Design the piece that fixes a relay to a panel or a 35 mm rail, and earths its heatsink. Heights z count from the panel face, and y runs down from the rail's middle.

The heatsink has a lengthwise groove 19.8 mm wide and 1.3 mm high, with its roof at z = 7.8 and a mouth 17.6 mm wide. M3 screws enter it at y = -30 and 8. The panel has M4 holes at y = -45, 13 mm apart, and one at y = 45. The rail's lips are 1 mm thick, and the rail is 7.5 mm deep.

A latch slides 2.5 mm down from rest. Its 1.5 mm cross pin, up to 1.8 mm at one end, rests at y = 20, z = 3.8. The rail pushes its head, with top at z = 1.1, forwards. A 2 × 1 mm rod at z = 4.15 guides its spring, which presses on this piece at y = 39 with up to 10 N. The relay's front, at z = 99, may be pushed sideways with 20 N. Yearly need: 200,000.

Earthing and the sideways push call for metal, and the volume pays for a progressive die. I use 1 mm S355 strip, nickel plated, with 0.8 mm inside radii. Those are tight, so the strip must be of cold-forming quality.

The middle plate has wings at both ends, 19.4 mm across, which slide into the groove. Both ends step down to ears on the panel face. The lower hole is a 5.6 × 4.6 mm slot, which takes up error in the 90 mm spacing.

Two flanges, 17 mm over their outer faces, pass the groove's mouth. Their edges form a rail recess 35.5 mm long, with hooks that reach 2.2 mm behind the upper lip. The seat is at z = 4, so the ears stay 3.5 mm off the panel on the rail and the relay can tilt 6° to hook on.

Slots 4.2 × 2.1 mm guide the pin and stop it at rest. The flanges' lower edges, at z = 1.25, back the latch's head. A 2.5 × 1.5 mm slot in the lower step passes the rod.

The part in CadQuery (millimetres):

```python
"""Foot."""

import cadquery as cq

SINK_Z = 4.8
GROOVE_TOP = 7.8
M3_CLEAR = 3.4
STEEL_T, STEEL_R, RELIEF, PLAY, SLIDE_PLAY = 1, 0.8, 1.2, 0.1, 0.25
FOOT_L, PLATE_W, RISER_W, RISER_Y = 99, 19.4, 17, -38
EAR_W, EAR_Y, EAR_R = 22, -40, 2
PANEL_D, PANEL_X, PANEL_Y = 4.6, 6.5, 45
SLIT_W, SLIT_Y, SLIT_Z = 2, -40.6, 3
NICK_W, NICK_DEEP = 4.4, 0.3
TAIL_W, TAIL_Y, TAIL_RISER_Y, TAIL_SLOT = 9, 35.5, 39.5, 5.6  # single ear
RAIL_Z, RAIL_GAP = 4, 35.5  # TH35 recess; on a 7.5 rail the relay tilts 6 degrees before its ear meets the panel
LIP_GAP, HOOK_MOUTH, HOOK_REACH, HOOK_Z = 1.1, 1.5, 2.2, 0.6  # fixed hooks
FLANGE_Y, FOOT_SCREW_Y = (-21.5, 25), (-30, 8)
BEND_R, RAIL_Y = STEEL_R + STEEL_T, RAIL_GAP / 2
PLATE_BOTTOM, FLANGE_ROOT = GROOVE_TOP - STEEL_T, RISER_W / 2 - BEND_R
LATCH_Z = 0.1
PIN_D = 1.5
PIN_FREE = 1.8
PIN_Y = 20
PIN_Z = 3.8
STROKE = 2.5
ROD_W = 2
SLIDE_GAP = 0.15
SLIDE_Z = SINK_Z - SLIDE_GAP - STEEL_T / 2
BACKING_Z = LATCH_Z + STEEL_T + SLIDE_GAP
ROD_GUIDE = (ROD_W + 2 * SLIDE_PLAY, STEEL_T + 2 * SLIDE_PLAY)  # slot in the foot's tail
PIN_GUIDE = (PIN_D + STROKE + 2 * PLAY, PIN_FREE + 3 * PLAY)  # slots in the flanges
PIN_GUIDE_AT = (PIN_Y + STROKE / 2 + PLAY, PIN_Z + PLAY)


def outline(corners):
    """A face from (x, y) or (x, y, radius) corners."""
    wire = cq.Wire.makePolygon([cq.Vector(*corner[:2]) for corner in corners], close=True)
    for x, y, radius in (corner for corner in corners if len(corner) == 3):
        point = cq.Vector(x, y)
        vertex = min(wire.Vertices(), key=lambda v: (v.Center() - point).Length)
        wire = wire.fillet2D(radius, [vertex])
    return cq.Sketch().face(wire)


def other_side(corners):
    return [(-x, *rest) for x, *rest in reversed(corners)]


# bent sheet sections, (y, z) along the foot and (x, z) across the channel
FOOT_SECTION = [
    (-FOOT_L / 2, 0),
    (RISER_Y + STEEL_T / 2, 0, BEND_R),
    (RISER_Y + STEEL_T / 2, PLATE_BOTTOM, STEEL_R),
    (TAIL_RISER_Y - STEEL_T / 2, PLATE_BOTTOM, STEEL_R),
    (TAIL_RISER_Y - STEEL_T / 2, 0, BEND_R),
    (FOOT_L / 2, 0),
    (FOOT_L / 2, STEEL_T),
    (TAIL_RISER_Y + STEEL_T / 2, STEEL_T, STEEL_R),
    (TAIL_RISER_Y + STEEL_T / 2, GROOVE_TOP, BEND_R),
    (RISER_Y - STEEL_T / 2, GROOVE_TOP, BEND_R),
    (RISER_Y - STEEL_T / 2, STEEL_T, STEEL_R),
    (-FOOT_L / 2, STEEL_T),
]
CHANNEL_HALF = [(RISER_W / 2 - STEEL_T, PLATE_BOTTOM, STEEL_R), (RISER_W / 2 - STEEL_T, 0),
                (RISER_W / 2, 0), (RISER_W / 2, GROOVE_TOP, BEND_R)]

EAR_EDGE = [(NICK_W / 2 - NICK_DEEP, NICK_DEEP - FOOT_L / 2), (NICK_W / 2, -FOOT_L / 2), (EAR_W / 2, -FOOT_L / 2, EAR_R),
            (EAR_W / 2, EAR_Y, 1), (RISER_W / 2, EAR_Y)]
EAR_WING = [(RISER_W / 2, -TAIL_Y, 0.5), (PLATE_W / 2, -TAIL_Y, 0.5)]
WAIST = [(PLATE_W / 2, FLANGE_Y[0] - RELIEF), (FLANGE_ROOT, FLANGE_Y[0] - RELIEF, 0.5),
         (FLANGE_ROOT, FLANGE_Y[1] + RELIEF, 0.5), (PLATE_W / 2, FLANGE_Y[1] + RELIEF)]
TAIL_WING = [(PLATE_W / 2, TAIL_Y, 1), (TAIL_W / 2, TAIL_Y, 0.5)]
TAIL_EDGE = [(TAIL_W / 2, FOOT_L / 2, 2 * EAR_R)]
FLANGE_EDGE = [(FLANGE_Y[0], HOOK_Z, 1), (HOOK_REACH - RAIL_Y, HOOK_Z, 1), (HOOK_REACH - RAIL_Y, RAIL_Z - HOOK_MOUTH, 0.5),
               (-RAIL_Y, RAIL_Z - LIP_GAP, 0.3), (-RAIL_Y, RAIL_Z), (RAIL_Y, RAIL_Z), (RAIL_Y, BACKING_Z, 0.3), (FLANGE_Y[1], BACKING_Z, 1)]

edge = EAR_EDGE + EAR_WING + WAIST + TAIL_WING + TAIL_EDGE

flange_side = (
    cq.Workplane("YZ")
    .placeSketch(outline(FLANGE_EDGE + [(y, GROOVE_TOP) for y in reversed(FLANGE_Y)]))
    .extrude(PLATE_W, both=True)
)
pin_guide = (
    cq.Workplane("XY")
    .box(2 * PLATE_W, *PIN_GUIDE)
    .edges("|X")
    .fillet(0.5)
    .translate((0, *PIN_GUIDE_AT))
)
channel = (
    cq.Workplane("XZ")
    .placeSketch(outline(CHANNEL_HALF + other_side(CHANNEL_HALF)))
    .extrude(FOOT_L / 2, both=True)
    .intersect(flange_side)
    .cut(pin_guide)
)

blank = cq.Workplane("XY").placeSketch(outline(edge + other_side(edge))).extrude(GROOVE_TOP)
panel_holes = (
    cq.Workplane("XY")
    .pushPoints([(-PANEL_X, -PANEL_Y), (PANEL_X, -PANEL_Y)])
    .circle(PANEL_D / 2)
    .extrude(GROOVE_TOP)
)
tail_slot = cq.Workplane("XY").center(0, PANEL_Y).slot2D(TAIL_SLOT, PANEL_D, 90).extrude(GROOVE_TOP)
screw_holes = (
    cq.Workplane("XY")
    .pushPoints([(0, y) for y in FOOT_SCREW_Y])
    .circle(M3_CLEAR / 2)
    .extrude(2 * GROOVE_TOP)
)
slit = cq.Workplane("XY").center(0, RISER_Y).slot2D(2 * (RISER_Y - SLIT_Y), SLIT_W, 90).extrude(SLIT_Z)
rod_guide = (
    cq.Workplane("XY")
    .box(ROD_GUIDE[0], STEEL_T, ROD_GUIDE[1])
    .translate((0, TAIL_RISER_Y, SLIDE_Z))
)

foot = (
    cq.Workplane("YZ")
    .placeSketch(outline(FOOT_SECTION))
    .extrude(EAR_W / 2, both=True)
    .intersect(blank)
    .cut(panel_holes)
    .cut(tail_slot)
    .union(channel)
    .cut(screw_holes)
    .cut(slit)
    .cut(rod_guide)
)

result = foot
```
